- Stands behind a robot's battery pack, as the fixed wall that a foam pad presses against.
- Datum: the wall's rear face, the robot's centre line, and the deck's top.
- Pack: its rear face is 14.5 mm ahead of the datum. It is 160 mm wide, and its top is at 73 mm.
- Pad: 60 mm wide and 40 high, centred 34 mm up, 15 mm thick when free. It should be squeezed by 2 mm, which takes 30 N.
- The pack's lead leaves its rear face between 67 and 75 mm to the right of the centre line, and must pass freely.
- Deck: 3 mm steel, with M3 screws from below, 9 mm ahead of the datum and 45 mm to each side.
- Braking adds 3 N from the pack.
- Dry, indoors; 300 a year.

A wall and a foot are all this takes, so it is one L of 1.5 mm DC01 steel, laser cut and folded once. The wall's front is then 13 mm from the pack, which squeezes the 15 mm pad by the 2 mm asked for.

The foot points forward, under the pad, and ends 0.5 mm short of the pack. It has two holes for M3 clinch nuts, so the screws go in from below when nobody can reach behind the pack.

The wall is 116 mm wide. That backs the whole pad and leaves 9 mm between its edge and the battery's lead. It is 80 mm high, a little above the pack. With 33 N acting 34 mm up, the foot bends at its screw holes with about 28 MPa, so thicker sheet would gain nothing. Powder coating finishes it.

The part in CadQuery (millimetres):

```python
"""Bulkhead. x runs forward from the robot's middle, so the wall's rear face lies at x = 49.5; y = 0 is the centre line, and z = 0 the deck's top."""

import cadquery as cq

SIDES = (-1, 1)
SHEET, THIN = 2, 1.5  # the wall of the case round the battery; this part. The fold's inside radius is the sheet's thickness
CLINCH = {3: (4.2, 6.3, 1.5), 4: (5.4, 7.9, 2), 5: (6.4, 8.7, 2)}  # clinch nuts: shank, body, height
CASE_X1 = 174
CASE_Y = 95
BATTERY = (110, 160, 71)
PAD_GAP = CASE_Y - SHEET - BATTERY[1] / 2
BULKHEAD_X = CASE_X1 - BATTERY[0] - PAD_GAP - THIN
BULKHEAD_W, BULKHEAD_H, BULKHEAD_SCREWS = 116, 80, [(BULKHEAD_X + 9, s * 45) for s in SIDES]
FOOT_X1 = CASE_X1 - BATTERY[0] - 0.5

wall = (
    cq.Workplane("XZ")
    .polyline([
        (BULKHEAD_X, BULKHEAD_H),
        (BULKHEAD_X, 0),
        (FOOT_X1, 0),
        (FOOT_X1, THIN),
        (BULKHEAD_X + THIN, THIN),
        (BULKHEAD_X + THIN, BULKHEAD_H),
    ])
    .close()
    .extrude(BULKHEAD_W / 2, both=True)
    .edges("<X and <Z")
    .fillet(2 * THIN)
    .edges(cq.selectors.NearestToPointSelector((BULKHEAD_X + THIN, 0, THIN)))
    .fillet(THIN)
    .copyWorkplane(cq.Workplane("XY", origin=(0, 0, THIN)))
    .pushPoints(BULKHEAD_SCREWS)
    .hole(CLINCH[3][0])
)

result = wall
```
